Twenty of these a year carry the free-running wheels of a small indoor rover, each fixed to a flat stainless side plate, 0.91 mm thick, that has a 6.2 mm hole at the wheel's centre. The wheel is plastic, 29 mm in diameter and 8 mm wide, with a plain 5.0 mm bore; its middle runs 12.4 mm out from the plate's outer face, and an M2.5 × 6 screw with a 6 mm washer, 0.5 mm thick, keeps it on. It turns at about 110 rpm in dry rooms, and a hand leaning on the robot can put 110 N on it.

The load hangs 12.4 mm off a thin plate, so the foot matters as much as the journal. I turn the axle in one piece from 304 bar, which can be welded to the plate.

- Foot: a 16 × 1 mm flange spreads 110 N × 12.4 mm = 1.36 N m into the plate and keeps the weld away from the running surface. A 6 mm pilot, 0.7 mm long, centres it in the hole without reaching through.
- Collar: 8 mm in diameter, with an R1 fillet at the flange. It ends 8.3 mm out and spaces the wheel.
- Journal: 4.92 mm in diameter gives 0.08 mm running clearance. Its 8.2 mm length lets the washer clamp on steel and leaves the wheel 0.2 mm end play.
- Strength: at the collar's face, 110 N × 4.1 mm on the drilled journal gives about 40 MPa.
- Thread: M2.5, 6.5 mm deep, takes the 5.5 mm of screw below the washer.

The pilot is turned last, with the part reversed.

The model, in FreeCAD:

```python
"""Stub axle."""

import FreeCAD as App
import Part
from FreeCAD import Vector

LEAD_IN = 0.3
IDLER_W = 8
IDLER_BORE = 5
STUB_FLANGE_D, STUB_FLANGE_T, STUB_COLLAR_D, STUB_COLLAR_L, STUB_FILLET = 16, 1, 8, 8.3, 1
STUB_JOURNAL_D, STUB_JOURNAL_L = IDLER_BORE - 0.08, IDLER_W + 0.2
STUB_PILOT_D, STUB_PILOT_L = 6, 0.7
STUB_THREAD, STUB_THREAD_L, STUB_DRILL_L = 2.5, 6.5, 8.5


def rims(part, radius):
    """The round edges of that radius, from the bottom up."""
    round_edges = [e for e in part.Edges if isinstance(e.Curve, Part.Circle) and abs(e.Curve.Radius - radius) < 0.005]
    return sorted(round_edges, key=lambda e: e.CenterOfMass.z)


end = STUB_COLLAR_L + STUB_JOURNAL_L
pilot = Part.makeCylinder(STUB_PILOT_D / 2, STUB_PILOT_L, Vector(0, 0, -STUB_PILOT_L))
flange = Part.makeCylinder(STUB_FLANGE_D / 2, STUB_FLANGE_T)
collar = Part.makeCylinder(STUB_COLLAR_D / 2, STUB_COLLAR_L - STUB_FLANGE_T, Vector(0, 0, STUB_FLANGE_T))
journal = Part.makeCylinder(STUB_JOURNAL_D / 2, STUB_JOURNAL_L, Vector(0, 0, STUB_COLLAR_L))
stub = pilot.multiFuse([flange, collar, journal]).removeSplitter()
stub = stub.makeFillet(STUB_FILLET, [rims(stub, STUB_COLLAR_D / 2)[0]])
stub = stub.makeChamfer(LEAD_IN, [rims(stub, STUB_JOURNAL_D / 2)[-1], rims(stub, STUB_COLLAR_D / 2)[-1], rims(stub, STUB_PILOT_D / 2)[0]])
stub = stub.cut(Part.makeCylinder(STUB_THREAD / 2, STUB_THREAD_L, Vector(0, 0, end - STUB_THREAD_L)))
stub = stub.cut(Part.makeCylinder(2.05 / 2, STUB_DRILL_L, Vector(0, 0, end - STUB_DRILL_L)))

result = stub
Part.show(result)
```
